This is the body of a motor's optical encoder: it holds two 8 × 16 × 5 mm ball bearings with a 0.2 mm shim between their outer rings, and keeps the detector true to a glass disc on their shaft. From the front bearing's front face, Z rearwards, a spring plate with a 27 mm opening lies against it at Z 1.3 with M3 screws at X ±27, a plastic ring of 61.5 mm outside diameter seats at Z 7 with four M2.5 screws on a 54 circle at 45°, and the detector board rests at Z 10.3 with M2 screws at X ±10, Y −22. A 20 mm shaft head ends at Z −1.6 and the disc's hub widens to 20 mm from Z 12. It lives under a sealed cover at up to 100 °C, and 10,000 are needed a year.

Most of the shape needs no accuracy, so it is die-cast in A380, and only the bearing bore, the pads and the screw holes are machined. A 65 mm plate carries a central hub, 23 mm across, whose nose passes through the spring plate.

The bearing bore and the spring plate's pads are turned in one chucking, so the plate sits square to the shaft. The bore is 16.02 mm, which leaves a film for retaining compound. A lip of 13.6 mm stops the rear outer ring and stays clear of the inner one. The hub ends at Z 11.2, before the disc's hub widens.

A recess 62 mm across and 1 mm deep locates the plastic ring inside a thin rim. Two pads lift the detector board and are spot-faced at Z 10.3, since their height enters the optical gap. All screw holes run through, which makes them easy to tap and clean.

The part in CadQuery (millimetres):

```python
"""Encoder housing.

Z = 0 is the front face of the 65 mm plate, 3 mm behind the front bearing's front face: add 3 to a Z here to get the brief's.
"""

import math
import cadquery as cq

STOCK = 0.6  # on die-cast faces that are machined
POCKET_DRAFT = 3
BOND_PLAY = 0.02
FLANGE_T = 18
SMALL_OD = 16
SMALL_W = 5
SMALL_BEARING_AT = 157
SHIM_T = 0.2
FRAME_L = 117
BRACKET_T = 10
MOUNT_SEAT_H = 1
SPRING_T = 0.3
EYE_ROOM_D = 10
MOUNT_L = 14
MOUNT_M = 3
HOUSING_AT, HOUSING_D, HOUSING_T, HOUSING_HUB_D, HOUSING_LIP_D, HOUSING_LIP_T = 160, 65, 5, 23, 13.6, 1
SPRING_PCD = 54
SPRING_PAD_D = 7
HOLDER_SEAT_H = 1
DETECTOR_PAD_D = 5.5
DISC_AT = 170.5
SENSOR_H = 0.9
RETICLE_T = 0.5
OPTICAL_GAP = 0.2
HOLDER_D = 62
BOARD_T = 1.6
BOARD_PCD = 54
BOARD_M = 2.5
DETECTOR_M = 2
DETECTOR_SCREWS = [(-10, -22), (10, -22)]
BRACKET_AT = FLANGE_T + FRAME_L
BODY_END_AT = BRACKET_AT + BRACKET_T
MOUNT_AT = BODY_END_AT - MOUNT_SEAT_H
SPRING_AT = MOUNT_AT + MOUNT_L
SPRING_PAD_Z = SPRING_AT + SPRING_T - HOUSING_AT
HOUSING_NOSE_Z = SMALL_BEARING_AT - 1 - HOUSING_AT
GAP_SHIM_AT = SMALL_BEARING_AT + 2 * SMALL_W + SHIM_T
HOUSING_STOP_Z = GAP_SHIM_AT - HOUSING_AT
RETICLE_AT = DISC_AT - OPTICAL_GAP - RETICLE_T
DETECTOR_AT = RETICLE_AT - SENSOR_H - BOARD_T
HOLDER_AT = HOUSING_AT + HOUSING_T - HOLDER_SEAT_H


def run(height, angle):
    """How far a face that leans by angle moves over height."""
    return height * math.tan(math.radians(angle))


def polar(radius, angle):
    return radius * math.cos(math.radians(angle)), radius * math.sin(math.radians(angle))


def circle_of(pcd, count, first):
    return [polar(pcd / 2, first + k * 360 / count) for k in range(count)]


BOARD_SCREWS = circle_of(BOARD_PCD, 4, 45)
SPRING_SCREWS = circle_of(SPRING_PCD, 2, 0)


def section(*points):
    """A half section to revolve about Z, through (diameter, z) corners."""
    return cq.Workplane("XZ").polyline([(d / 2, z) for d, z in points]).close()


def discs(spots, d, z=0):
    return cq.Workplane("XY", origin=(0, 0, z)).pushPoints(spots).circle(d / 2)


def hub_root(z):
    """Picks the edge where the hub meets the plate at height z."""
    return lambda e: abs(e.radius() - HOUSING_HUB_D / 2 - 0.2) < 1e-4 and abs(e.Center().z - z) < 1e-4


HOUSING_BORE_D, HOUSING_END_Z, HOLDER_SEAT_Z = SMALL_OD + BOND_PLAY, HOUSING_STOP_Z + HOUSING_LIP_T, HOUSING_T - HOLDER_SEAT_H
HOUSING_BORE = [(HOUSING_BORE_D + 0.8, HOUSING_NOSE_Z), (HOUSING_BORE_D, HOUSING_NOSE_Z + 0.4), (HOUSING_BORE_D, HOUSING_STOP_Z), (HOUSING_LIP_D, HOUSING_STOP_Z), (HOUSING_LIP_D, HOUSING_END_Z)]

# plate and hub, with the finished bore
housing = (
    section(
        (HOUSING_D, 0), (HOUSING_D - 2 * run(HOUSING_T, POCKET_DRAFT), HOUSING_T), (HOLDER_D + 0.2, HOUSING_T), (HOLDER_D, HOLDER_SEAT_Z),
        (HOUSING_HUB_D + 0.4, HOLDER_SEAT_Z), (HOUSING_HUB_D, HOUSING_END_Z), *reversed(HOUSING_BORE),
        (HOUSING_HUB_D, HOUSING_NOSE_Z), (HOUSING_HUB_D + 0.4, 0),
    )
    .revolve(360, (0, 0), (0, 1))
    .edges("%CIRCLE").filter(hub_root(HOLDER_SEAT_Z)).fillet(0.8)
    .edges("%CIRCLE").filter(hub_root(0)).fillet(1)
)

# cast pads
spring_pad = cq.Solid.makeCone(SPRING_PAD_D / 2 + 0.2, SPRING_PAD_D / 2, STOCK - SPRING_PAD_Z, cq.Vector(0, 0, 0), cq.Vector(0, 0, -1))
housing = (
    housing
    .union(discs(DETECTOR_SCREWS, DETECTOR_PAD_D + 0.5, HOLDER_SEAT_Z).extrude(DETECTOR_AT + STOCK - HOLDER_AT, taper=4))
    .union(cq.Workplane("XY").pushPoints(SPRING_SCREWS).eachpoint(lambda loc: spring_pad.moved(loc)))
)

# machined pad faces
housing = (
    housing
    .cut(discs(SPRING_SCREWS, EYE_ROOM_D, SPRING_PAD_Z).extrude(-1))
    .cut(discs(DETECTOR_SCREWS, EYE_ROOM_D, DETECTOR_AT - HOUSING_AT).extrude(1))
)

# screw holes
for spots, d in ((SPRING_SCREWS, MOUNT_M), (BOARD_SCREWS, BOARD_M), (DETECTOR_SCREWS, DETECTOR_M)):
    housing = housing.cut(discs(spots, d, HOUSING_NOSE_Z).extrude(HOUSING_END_Z - HOUSING_NOSE_Z))

result = housing
```
